- Internal gear of a strain wave reducer for robot joints. With it held, each cam turn moves the flexible gear back by 1/80 turn, without backlash.
- Heights run forward from the reducer's rear face.
- Flexible gear: 160 teeth of module 0.3, 50.7 mm over the tips when round, from 23 to 33 mm. At 28 mm the cam lifts it 0.3 mm at two opposite places and sinks it 0.3 mm between.
- Bearing ring behind: face at 26 mm, bore 54 H5 down to 22 mm; M3 threads on a 62 mm circle, 16 from 11.25° for the robot's bolts, which come through the cover, and four from 45°.
- Cover in front: face at 33.5 mm, skirt bore 70 H6 down to 31.1 mm; four M3 screws on the same circle from 0°, reaching back to 27.4 mm.
- A 54 × 1 mm O-ring bears on each face.
- 52 N m rated, 191 N m momentary; 5,000 a year.

A step of 1/80 turn with 160 teeth means two teeth more: 162. They are broached through a bore open at both ends. The blank is turned from 42CrMo4 hollow bar, already tempered to 28 to 32 HRC, so no later quench distorts the teeth.

The tip circle is 50.6 mm. At 28 mm the lifted gear measures 51.3 mm, so the teeth work 0.35 mm deep; the sunk gear measures 50.1 mm and clears by 0.25 mm. Gaps narrow from 0.5 mm at the tip circle to 0.09 mm at the 51.6 mm root circle, and the tips are rounded by 0.2 mm to take up load gradually.

A 53.99 mm spigot and a 69.99 mm pilot centre the neighbours. Both are ground on a toothed mandrel, true to the teeth. The spigot keeps 1.2 mm of metal over the roots.

Sixteen holes pass the robot's bolts. Four counterbored holes reach the bearing ring, and four threads take the cover.

CAD program (build123d, mm):

```python
"""Circular spline."""

import math
from build123d import *

SPLINE_Z = 26.0  # inner ring | circular spline
SHOULDER_Z = 31.0
COVER_Z = 33.5  # circular spline | front cover
SPLINE_D = 73.0
EDGE = 0.4
SMALL_EDGE = 0.2
LEAD_IN = 0.3
PILOT_PLAY = 0.01
FRONT_PCD, FRONT_BOLTS = 62.0, 16
BOLT_HOLE_D = 3.5
BOLT_SINK_D = 3.9
FRONT_BOLT_ANGLE = 180 / FRONT_BOLTS
THREAD_D = 3.0
THREAD_SINK_D = 3.2
SCREWS = 4
SCREW_HOLE_D = 3.4
COUNTERBORE_D = 6.0
COUNTERBORE_DEPTH = 2.1
SPLINE_SCREW_ANGLE = 45
MODULE = 0.3
SPLINE_TEETH = 162
CAM_RISE = MODULE
WORKING_DEPTH = 0.35  # at 28 mm, on the cam's long axis
TOOTH_Z = 23.0
FLEX_TIP_D = 50.7
SPLINE_TIP_D = FLEX_TIP_D + 2 * (CAM_RISE - WORKING_DEPTH)
SPLINE_ROOT_D = 51.6
GAP_AT_TIP, GAP_AT_ROOT = 0.5, 0.09
TIP_RADIUS = 0.2  # on each flank of the circular spline, so that the tips pass each other and take up their load gradually
SPIGOT_D = 54.0
SPLINE_PILOT_D = 70.0


def half_section(*corners):
    """The face that a round piece is revolved from; corners are (diameter, height)."""
    return Face(Wire.make_polygon([(d / 2, 0, z) for d, z in corners]))


def rims(piece, *corners):
    """The circular edges of a piece at these (diameter, height)."""
    circles = piece.edges().filter_by(GeomType.CIRCLE)
    return [e for e in circles for d, z in corners if abs(2 * e.radius - d) < 1e-4 and (e.arc_center - Vector(0, 0, z)).length < 1e-4]


def polar(radius, angle):
    return radius * math.cos(math.radians(angle)), radius * math.sin(math.radians(angle))


def circle_of(pcd, count, angle, z, down=False):
    """Places on a bolt circle in the face at z; down: that face looks to the rear."""
    return [Pos(*polar(pcd / 2, angle + k * 360 / count), z) * Rot(180 * down, 0, 0) for k in range(count)]


def bolt_hole(length):
    """Section of a bolt's through hole, chamfered at its mouth."""
    sink = (BOLT_SINK_D - BOLT_HOLE_D) / 2
    return half_section((0, 0), (BOLT_SINK_D, 0), (BOLT_HOLE_D, -sink), (BOLT_HOLE_D, -length), (0, -length))


def holes(section, places):
    """Cuts a hole of this section at each place, in the piece that is being built."""
    hole = Solid.revolve(section, 360, Axis.Z)
    with Locations(*places):
        add(hole, mode=Mode.SUBTRACT)


def toothed(count, flank):
    """Outline of count teeth or gaps, the first on X; flank: (diameter, width) at its foot and at its end."""
    half = [(d / 2, math.degrees(width / d)) for d, width in flank]
    one = [(r, -a) for r, a in half] + half[::-1]
    return [polar(r, k * 360 / count + a) for k in range(count) for r, a in one]


def spline_bore():
    """Sketch of the circular spline's toothed bore, in its rear face."""
    with BuildSketch(Plane.XY.offset(TOOTH_Z)) as bore:
        Polygon(*toothed(SPLINE_TEETH, [(SPLINE_TIP_D, GAP_AT_TIP), (SPLINE_ROOT_D, GAP_AT_ROOT)]), align=None)
        fillet(bore.vertices().sort_by_distance((0, 0, 0))[:2 * SPLINE_TEETH], TIP_RADIUS)
    return bore.sketch


spigot, pilot = SPIGOT_D - PILOT_PLAY, SPLINE_PILOT_D - PILOT_PLAY
with BuildPart() as spline:
    revolve(half_section((0, TOOTH_Z), (spigot, TOOTH_Z), (spigot, SPLINE_Z), (SPLINE_D, SPLINE_Z), (SPLINE_D, SHOULDER_Z),
                         (pilot, SHOULDER_Z), (pilot, COVER_Z), (0, COVER_Z)), Axis.Z)
    chamfer(rims(spline, (SPLINE_D, SPLINE_Z)), EDGE)
    chamfer(rims(spline, (spigot, TOOTH_Z), (pilot, COVER_Z)), LEAD_IN)
    chamfer(rims(spline, (SPLINE_D, SHOULDER_Z)), SMALL_EDGE)
    holes(bolt_hole(COVER_Z - SPLINE_Z), circle_of(FRONT_PCD, FRONT_BOLTS, FRONT_BOLT_ANGLE, COVER_Z))
    with Locations(*circle_of(FRONT_PCD, SCREWS, SPLINE_SCREW_ANGLE, COVER_Z)):  # no chamfer: the O-ring bears beside them
        CounterBoreHole(SCREW_HOLE_D / 2, COUNTERBORE_D / 2, COUNTERBORE_DEPTH)
    with Locations(*circle_of(FRONT_PCD, SCREWS, 0, COVER_Z)):  # tapped through for the front cover
        CounterSinkHole(THREAD_D / 2, THREAD_SINK_D / 2, counter_sink_angle=90)
    mouth = SPLINE_TIP_D + 2 * LEAD_IN  # leads the flexspline's teeth in
    revolve(half_section((0, TOOTH_Z), (mouth, TOOTH_Z), (mouth - 2, TOOTH_Z + 1), (0, TOOTH_Z + 1)), Axis.Z, mode=Mode.SUBTRACT)
    extrude(spline_bore(), amount=COVER_Z - TOOTH_Z, mode=Mode.SUBTRACT)  # the flanks are drawn straight

result = spline.part
```
